Hang a worm gearmotor under the floor of a sliding carriage, so that its pinion runs on a rack below. Origin: on the pinion's axis, at the motor's face; x points toward the pinion, y along the rack, z up.

The motor's face is 42 mm high and runs from y = −30 to 50, with a 10 mm shaft and M4 threads at y = ±22, z = ±14. The pinion's teeth, 33 mm across, begin at x = 7 and end at 23; its 22 mm hub ends at 33. The rack's near side is at x = 7.5, its top at z = −14. The tray lies at z = −29.

The carriage's floor has its underside at z = 28.5, with clearance holes for M5 at x = 28, y = 2 and 36. A shim of 0.5 to 2.5 mm, normally 1.5, goes between to set the backlash. Screws can be turned only from above. The teeth pass 260 N along y at most, and push up with 95 N. 150 a year.

The motor's face is upright and the carriage's floor is flat, so the mount is an angle: 3 mm S235, laser cut and folded once.

The upright leg has little room. Between the motor's face and the rack there are 7.5 mm; 3 mm of sheet and a 2.2 mm button head leave 2.3. It ends level with the motor at z = −21, 8 mm above the tray. A 16 mm hole clears the shaft.

The flange reaches 44 mm over the pinion, with its top at z = 27 to leave 1.5 for the shim. Its underside is at 24, 7.5 mm above the teeth. It holds two M5 clinch nuts, because the screws come from above and no spanner fits below.

The leg is 80 mm long, so it takes the 260 N edge-on. The flange has more to bear: the 260 N acts 40.5 mm below its middle and twists it, between leg and screws, with 10.5 N m. The screws, 34 mm apart, hold against that with 310 N each, and 25 mm from the leg this bends the flange with 7.7 N m. Even if only the 29 mm from midway between the screws to the flange's end bear it, that is 178 MPa, and S235 yields at 235. The upward 95 N, at 13.5 mm from the leg, puts only 1.3 N m on the fold: 11 MPa.

The part in build123d (millimetres):

```python
"""Motor mount. Hangs the slide motor under the pan. Its origin is on the pinion's axis, at the motor's face."""

import math
from build123d import *

SIDES = (1, -1)
CLEAR = {3: 3.4, 4: 4.5, 5: 5.5, 6: 6.6, 8: 9}  # clearance holes
SEAT = {3: 4.2, 4: 5.4, 5: 6.4, 8: 10.5}  # holes for clinch nuts and standoffs
TRAY_T = 2.5
TRAY_UNDER = 8
TRAY_FLOOR = TRAY_UNDER + TRAY_T
MODULE = 1.5
PINION_TEETH = 20
PINION_LIFT = 0.5  # opens the backlash to 0.5, which leaves 0.65 in height for the floor's flatness
RACK_SIDE = 15
PINION_Z = TRAY_FLOOR + RACK_SIDE - MODULE + MODULE * PINION_TEETH / 2 + PINION_LIFT
GEAR_BORE = 10
PAN_Z = 68
MOUNT_T = 3
MOUNT_Y = (-32, 48)
MOUNT_FLANGE = 44
MOUNT_SCREWS = ((28, 2), (28, 36))
SHIM_T = 1.5
WORM_BOX = (42, 80, 36)
WORM_SCREWS = (28, 44)


def outline(*corners):
    """A face through corners (u, v), or (u, v, radius) where they are rounded."""
    if sum(a[0] * b[1] - b[0] * a[1] for a, b in zip(corners, corners[1:] + corners[:1])) < 0:
        corners = corners[::-1]
    points, turns, edges = [Vector(*c[:2]) for c in corners], [], []
    for k, (p, corner) in enumerate(zip(points, corners)):
        back, on = (points[k - 1] - p).normalized(), (points[(k + 1) % len(points)] - p).normalized()
        r, half = (corner[2] if len(corner) > 2 else 0), math.radians(back.get_angle(on)) / 2
        turns.append([p + back * (r / math.tan(half)), p + (back + on).normalized() * (r / math.sin(half) - r), p + on * (r / math.tan(half))] if r else [p])
    for turn, following in zip(turns, turns[1:] + turns[:1]):
        if len(turn) == 3:
            edges.append(Edge.make_three_point_arc(*turn))
        if (following[0] - turn[-1]).length > 1e-6:
            edges.append(Edge.make_line(turn[-1], following[0]))
    return Face(Wire(edges))


def folded(path, t, r=None):
    """The section of folded sheet, t thick to the left of path, with an inside radius of r (t if left out)."""
    r, points = r or t, [Vector(*p) for p in path]
    ways = [(b - a).normalized() for a, b in zip(points, points[1:])]
    near, far = [], []
    for p, a, b in zip(points, ways[:1] + ways, ways + ways[-1:]):
        q, turn = p + Vector(-a.Y - b.Y, a.X + b.X) * (t / (1 + a.dot(b))), a.cross(b).Z
        radii = (0, 0) if abs(turn) < 1e-9 else (r + t, r) if turn > 0 else (r, r + t)
        near.append((p.X, p.Y, radii[0]))
        far.append((q.X, q.Y, radii[1]))
    return outline(*near, *far[::-1])


def square(a, b):
    """The corners of a hole pattern a by b."""
    return [(s * a / 2, t * b / 2) for s in SIDES for t in SIDES]


def across(y):
    """A sketch plane with x and z, at y; it extrudes toward -y."""
    return Plane.XZ.offset(-y)


top = PAN_Z - SHIM_T - PINION_Z
with BuildPart() as mount:
    extrude(across(MOUNT_Y[1]) * folded([(MOUNT_FLANGE, top), (0, top), (0, -WORM_BOX[0] / 2)], MOUNT_T), amount=MOUNT_Y[1] - MOUNT_Y[0])
    with BuildSketch(Plane.YZ):
        Circle(GEAR_BORE / 2 + 3)
        with Locations(square(*WORM_SCREWS[::-1])):
            Circle(CLEAR[4] / 2)
    extrude(amount=MOUNT_T, mode=Mode.SUBTRACT)
    with Locations([(x, y, top) for x, y in MOUNT_SCREWS]):
        Hole(SEAT[5] / 2, MOUNT_T)

result = mount.part
```
